Both ends of a plotter's drive belt are held at the moving head, and this part keeps them there. The belt is 6 mm wide with teeth every 2 mm. Its ends lie in line, teeth down, in a toothed channel 6.5 mm wide in a plastic block; from the middle of the joint each end reaches from 1 to 23 mm outward. Four M3 brass inserts lie flush in the block at 13 mm to each side and 7.5 mm above and below the belt's centre line. The belt's back stands 0.08 mm above them. The pull is up to 39 N outward, on one end or the other as the head reverses. The buyer fits it with a hex key, and 400 are needed a year.

The channel's teeth carry the pull; the clamp only has to keep the belt from climbing out of them. So a flat plate is enough: 5052 aluminium, 40 x 24 x 4 mm, laser cut and anodised, with 2 mm corners.

At 40 mm long it covers 19 mm of each belt end, about nine teeth, so each tooth carries 39 / 9 = 4.3 N. Four 3.4 mm holes match the inserts and leave the belt's path free.

The plate comes to rest on the brass inserts. The belt is then squeezed by 0.08 mm, however hard the buyer tightens the screws, and the plastic block isn't crushed.

The part in CadQuery (millimetres):

```python
"""Belt clamp."""

import cadquery as cq

CLEAR = {2: 2.4, 3: 3.4, 4: 4.5, 5: 5.5}
PLATE_T = 4
CLAMP = (40, 24)
CLAMP_GRID = (26, 15)

result = (
    cq.Workplane("XY")
    .rect(*CLAMP)
    .extrude(PLATE_T)
    .edges("|Z")
    .fillet(2)
    .faces(">Z")
    .workplane(origin=(0, 0, PLATE_T))
    .rarray(*CLAMP_GRID, 2, 2)
    .hole(CLEAR[3])
)
```
